The rubber foot of a small walking robot needs a holder between the two side plates of the shin. The datum is the screw axis that crosses both plates; x runs toward the floor, in mm.

- Plates: 32 apart inside, 1.9 thick. Each has slots 4.3 × 4.3 at x = ±6.
- An M3 × 10 screw comes through each plate on the datum axis.
- Rubber tip: 11 wide and 8 thick, with a ball centred at x = 25.5. Its closed sleeve starts at x = 12 and has a socket 15 deep, 5.6 wide at its mouth and 4 high. From x = 15 the socket narrows to 4.2 before each of three steps out to 6, at x = 18, 21 and 24, which catch barbs. The tip must push on by hand and stay on.
- Load: 11.4 N from the floor, with the foot leaning 25° in the plane of the shin.
- Dry floors; 1,800 a year.

Flat acetal sheet, 4 mm thick, fits the socket's height and can be laser-cut complete, with no mould.

The body is 32 mm wide and fills the gap between the plates. Two tabs on each side enter the slots and end flush with the plates' outer faces. They stop the foot turning. Each M3 screw runs into a nut pressed into a T-slot, which has to hold it during assembly. M3 nuts measure 5.32 to 5.5 mm across flats. The slot is 5.6 mm wide, so that all of them enter, and a nib 0.2 mm high on each side leaves 5.2 mm between the two. The smallest nut is thus 0.12 mm too wide for the nibs and the largest 0.3 mm, and the nibs are crushed to suit. A plain slot of 5.42 mm would leave the smallest nut 0.1 mm loose, and it could drop out. A plain slot of 5.2 mm would bear on the whole flats, and a large nut could force its open end apart and spread the tabs beyond their 0.3 mm of play. The nuts are pressed in over a 6 mm hole in a block, as their corners stand out of both faces of the sheet.

A tongue 6 mm wide runs 15 mm into the sleeve. The socket is 0.4 mm narrower and grips it, and three pairs of barbs hold against pulling. Slits of 2.8 mm beside the tongue take the sleeve's walls.

The lean puts 11.4 × sin 25° = 4.8 N across the tongue, 14 mm from its root. That gives 67 N mm / 16 mm³ = 4 MPa.

CAD program (CadQuery, mm):

```python
"""Foot carrier."""

import cadquery as cq

PLATE_T = 1.9  # stock gauge
M3_CLEAR = 3.4
LUG_Z = 16
M3_NUT = (3, 5.5, 2.4)
CARRIER_T, CARRIER_TOP, CARRIER_SHOULDER, CARRIER_NECK = 4, -8, 16, 22
TAB_X, TAB_L, TAB_PLAY = 6, 4, 0.3
TONGUE_W = 6
TONGUE_END = 27
SLIT_W = 2.8
BARBS, BARB_PITCH, BARB_LAND, BARB_NECK = 3, 3, 0.5, 4.6
NUT_PLAY, NUT_NIB = 0.1, 0.2  # nibs on the T-slot's sides leave 5.2 between them, and nuts of 5.32 to 5.5 crush them
FOOT_NUT_Y, FOOT_SLOT_Y = 11.5, 7
TIP_R = 5.5
TIP_TOP = 12
DECK_Z = LUG_Z + PLATE_T


def tongue_outline(grip=0):
    """The barbed tongue that runs 15 mm into the rubber tip; with grip, the tip's narrower socket"""
    edge = [(TIP_TOP - 1, (TONGUE_W - grip) / 2), (TONGUE_END - (BARBS + 1) * BARB_PITCH, (TONGUE_W - grip) / 2)]
    for n in range(BARBS, 0, -1):
        x = TONGUE_END - n * BARB_PITCH
        edge += [(x, (BARB_NECK - grip) / 2), (x, TONGUE_W / 2), (x + BARB_LAND, TONGUE_W / 2)]
    edge.append((TONGUE_END, BARB_NECK / 2))
    return edge + [(x, -y) for x, y in reversed(edge)]


_, flats, height = M3_NUT
base = cq.Workplane("XY", origin=(0, 0, -CARRIER_T / 2))

# T-slot for the screw and its nut
screw_slot = base.moveTo(0, FOOT_SLOT_Y + LUG_Z / 2).rect(M3_CLEAR, LUG_Z).extrude(CARRIER_T)
nut_y = FOOT_NUT_Y - (height + TAB_PLAY) / 2
nut_slot = base.moveTo(0, nut_y).rect(flats + NUT_PLAY, height + TAB_PLAY).extrude(CARRIER_T)
nibs = (
    base.pushPoints([(-(flats + NUT_PLAY) / 2, nut_y), ((flats + NUT_PLAY) / 2, nut_y)])
    .circle(NUT_NIB)  # half of each stands out of the slot's side
    .extrude(CARRIER_T)
)

# the tip's walls slide into a slit each side of the tongue
slit = (
    base.moveTo(TIP_TOP - 0.5 + TONGUE_END / 2, 0)
    .rect(TONGUE_END, TONGUE_W + 2 * SLIT_W)
    .extrude(CARRIER_T)
    .edges("|Z")
    .fillet(1.5)
)
tongue = base.polyline(tongue_outline()).close().extrude(CARRIER_T)
tabs = base.rarray(2 * TAB_X, 1, 2, 1).rect(TAB_L, 2 * DECK_Z).extrude(CARRIER_T).edges("|Z").fillet(0.5)
screw_hole = base.moveTo(TAB_X, 0).circle(M3_CLEAR / 2).extrude(CARRIER_T)

carrier = (
    base.polyline(
        [
            (CARRIER_TOP, 0),
            (CARRIER_NECK, 0),
            (CARRIER_NECK, TIP_R + 1),
            (CARRIER_SHOULDER, LUG_Z),
            (CARRIER_TOP, LUG_Z),
        ]
    )
    .close()
    .extrude(CARRIER_T)
    .cut(screw_slot)
    .cut(nut_slot)
    .union(nibs)
    .mirror("XZ", union=True)
    .cut(slit)
    .union(tongue)
    .union(tabs)
    .cut(screw_hole)
)

# root of the tongue
carrier = (
    carrier.edges("|Z")
    .edges(
        cq.selectors.BoxSelector(
            (TIP_TOP - 1, -TONGUE_W / 2 - 0.1, -1),
            (TIP_TOP, TONGUE_W / 2 + 0.1, 1),
        )
    )
    .fillet(0.5)
)

result = carrier
```
